Please design the front leg for the side frame of a folding armchair. Heights are from the floor, on the leg's centre line.

- The armrest, beech, 62 wide and 22 thick, rests on top with its underside at 668.
- A beech side rail, 50 high and 20 thick, butts on the rear face, centred at 531. That joint sees 47 Nm when the sitter leans back.
- Two 6 mm pivot pins pass front to back, at 36 and 398.5. Each has an 18 × 1.6 nylon washer on the rear face that must stand 1.0 proud.
- A seat rail lands on the inner side face, 19 from the centre line, at about 440, covering the rear 20 mm. It pushes outward with 925 N while the link at 398.5 holds the leg back.

The armrest covers 60 mm forward of the rear face; stay under it. The chair is used on dry terraces. We need 10,000 a year.

The heaviest sideways bending is at the upper pivot: 925 N × 42 mm = 39 Nm. A 38 × 25 beech section has about 5,750 mm³ there, with its rounded edges and the pin's hole taken out, so about 6.8 MPa, which is light work for beech.

The side rail's joint sets the 25 mm thickness. Two 10 mm dowels, 30 apart, go 20 deep in holes of 21, leaving 4 mm of wood. Their couple is 47,000 / 30 = 1,570 N, or 2.5 MPa on the glue.

Two more dowels, 18 apart, hold the armrest. Their holes run 45 mm down the end grain and leave 5 mm of wood at each side.

The pivot holes are 6.3, with seats 18 across and 0.6 deep, so the washers stand 1.0 proud. All long edges have a 4 mm radius.

The leg is sawn to 668 from planed stock, routed and drilled, then oiled with the glue faces masked. It is symmetrical across its width, so one piece serves left and right.

CAD program (CadQuery, mm):

```python
"""Front leg, lying along X: x is the height above the floor, y = 0 the centre line, z = 0 the front face and z = 25 the rear face."""

import cadquery as cq
from math import cos, radians, sin, sqrt

BAR_ANGLE = 41
FOOT_Z = 36  # foot pivots above the floor
FOOT_TO_CROSS = 334  # along the slanting bar that carries the seat rail
CROSS_TO_LINK = 162
LINK_L = 135
PIVOT_HOLE = 6.3
ARM_Z = 690  # top of the armrests
EASE = 4  # radius on the long edges of the planed stock
LEG_W = 38
FRONT_LEG_T = 25
ARM_T = 22
SIDE_RAIL_Z = 531
DOWEL_D = 10
DOWEL_L = 60
DOWEL_PITCH, SIDE_RAIL_PITCH = 18, 30
IN_FRONT_LEG = 20
IN_ARM = 16
GLUE_ROOM = 1  # under each dowel
PIVOT_WASHER_D = 18
SEAT_DEPTH = 0.6  # each nylon washer sticks in a seat of its own diameter
COS, SIN = cos(radians(BAR_ANGLE)), sin(radians(BAR_ANGLE))
LEG_X = FOOT_TO_CROSS * COS
CROSS_Z = FOOT_Z + FOOT_TO_CROSS * SIN
LINK_X, LINK_Z = CROSS_TO_LINK * COS, CROSS_Z + CROSS_TO_LINK * SIN
LEG_LINK_Z = LINK_Z + sqrt(LINK_L**2 - (LEG_X - LINK_X) ** 2)
LEG_L = ARM_Z - ARM_T
LEG_HOLES = (FOOT_Z, LEG_LINK_Z)
LEG_DOWELS = [(SIDE_RAIL_Z + way * SIDE_RAIL_PITCH / 2, 0) for way in (-1, 1)]


def end_depth(in_side_grain):
    return DOWEL_L - in_side_grain + GLUE_ROOM


leg = (
    cq.Workplane("XY")
    .box(LEG_L, LEG_W, FRONT_LEG_T, centered=(False, True, False))
    .edges("|X")
    .fillet(EASE)
)

leg = (
    leg.faces(">Z")
    .workplane(origin=(0, 0, FRONT_LEG_T))
    .pushPoints([(x, 0) for x in LEG_HOLES])
    .cboreHole(PIVOT_HOLE, PIVOT_WASHER_D, SEAT_DEPTH)
)

leg = (
    leg.faces(">Z")
    .workplane(origin=(0, 0, FRONT_LEG_T))
    .pushPoints(LEG_DOWELS)
    .hole(DOWEL_D, IN_FRONT_LEG + GLUE_ROOM)
)

leg = (
    leg.faces(">X")
    .workplane(origin=(LEG_L, 0, FRONT_LEG_T / 2))
    .pushPoints([(side * DOWEL_PITCH / 2, 0) for side in (-1, 1)])
    .hole(DOWEL_D, end_depth(IN_ARM))
)

result = leg
```
